A 4.3 kg battery hangs under the chassis of a restaurant robot and needs a holder that a technician can take down from below. The battery is 112 mm wide, 216 mm long and 82 mm high, and two strips of 6 mm foam, each 102 × 20 mm, are squeezed into the 4 mm between its top and the chassis. The chassis has four M5 threads, 46 mm to each side of the battery's middle and 124 mm fore and aft of it. Sockets and a fuse on the battery's long sides, 40 to 50 mm below the chassis, must stay within reach; they lie between 46 and 99 mm aft of the middle. Brackets begin 137 mm fore and aft, and a screw head of 10.5 mm diameter sits under the chassis 140 mm ahead of the middle. A 10 mm torsion bar runs lengthwise on each side of the battery, its axis 67 mm from the middle and 21 mm below the chassis. Nothing may hang lower than 95 mm below the chassis, because of door sills and wet floors. 3,000 a year.

The battery weighs 42 N, so a simple strap of sheet is enough, and what matters is access. I fold 2 mm 5052 aluminium into a hat section: a floor 112 mm wide, two end walls and two flanges that are screwed to the chassis.

Taken as a plain beam of 221 mm, the floor bends by 42 × 221/8 = 1.2 N m, which is 16 MPa on a section of 112 × 2 mm. The squeezed foam pushes down too: taken at 50 kPa, which is high for soft foam, its 4080 mm² give 204 N. With all 246 N spread over the floor, it would be 6.8 N m and 91 MPa, under half of the sheet's yield strength of about 190 MPa. That leaves room for bumps. Its underside lies 88 mm below the chassis.

The end walls leave 2.5 mm at each end of the battery. Sideways it is held by two low stops folded up from the floor, 80 mm long and 20 mm high. They end 40 mm from the middle and well below the sockets, so plugs and fuse stay free. They also end 40 mm below the torsion bars. Only the end walls and flanges pass between the bars, which begin 62 mm from the middle; the walls and flanges reach 56 mm, so 6 mm is to spare on each side.

The flanges reach 134 mm from the middle, 3 mm short of the brackets and 0.75 mm short of the screw head in front. The part is laser-cut, needs no tool of its own, and is powder coated against the wet.

CAD program (CadQuery, mm):

```python
"""Battery tray. A hat section with a low stop at each side, lower than the battery's plugs and fuse and ahead of them.
z counts up from the ground, and the chassis's underside lies at 125; y runs aft from the battery's middle."""

import cadquery as cq

SIDES = (1, -1)
CLEAR = {3: 3.4, 3.5: 3.9, 4: 4.5, 5: 5.5, 6: 6.6, 8: 8.2}  # clearance holes by screw size
CHASSIS_Z = 125
BATTERY, BATTERY_Z, TRAY_T, TRAY_FLANGE, TRAY_STOP = (112, 216, 82), 39, 2, 134, (80, 20)  # lengthwise, between the torsion bars
BATTERY_SCREWS = [(s * 46, e * 124) for s in SIDES for e in SIDES]

low, side, r = BATTERY_Z - TRAY_T, BATTERY[1] / 2 + 2 * TRAY_T + 0.5, 2 * TRAY_T
half, (wide, high) = BATTERY[0] / 2, TRAY_STOP

hat = (
    cq.Workplane("YZ")
    .moveTo(0, low)
    .lineTo(side - r, low)
    .tangentArcPoint((side, low + r), relative=False)
    .lineTo(side, CHASSIS_Z - 2 * TRAY_T)
    .tangentArcPoint((side + TRAY_T, CHASSIS_Z - TRAY_T), relative=False)
    .lineTo(TRAY_FLANGE, CHASSIS_Z - TRAY_T)
    .lineTo(TRAY_FLANGE, CHASSIS_Z)
    .lineTo(side + TRAY_T, CHASSIS_Z)
    .tangentArcPoint((side - TRAY_T, CHASSIS_Z - 2 * TRAY_T), relative=False)
    .lineTo(side - TRAY_T, low + r)
    .tangentArcPoint((side - r, BATTERY_Z), relative=False)
    .lineTo(0, BATTERY_Z)
    .close()
    .extrude(half, both=True)
    .mirror("XZ", union=True)
)

stops = (
    cq.Workplane("XZ")
    .moveTo(0, low)
    .lineTo(half, low)
    .tangentArcPoint((half + r, low + r), relative=False)
    .lineTo(half + r, BATTERY_Z + high)
    .lineTo(half + r - TRAY_T, BATTERY_Z + high)
    .lineTo(half + r - TRAY_T, low + r)
    .tangentArcPoint((half, BATTERY_Z), relative=False)
    .lineTo(0, BATTERY_Z)
    .close()
    .extrude(wide / 2, both=True)
    .mirror("YZ", union=True)
)

screw_holes = (
    cq.Workplane("XY", origin=(0, 0, CHASSIS_Z))
    .pushPoints(BATTERY_SCREWS)
    .circle(CLEAR[5] / 2)
    .extrude(-TRAY_T)
)

result = hat.union(stops).cut(screw_holes)
```
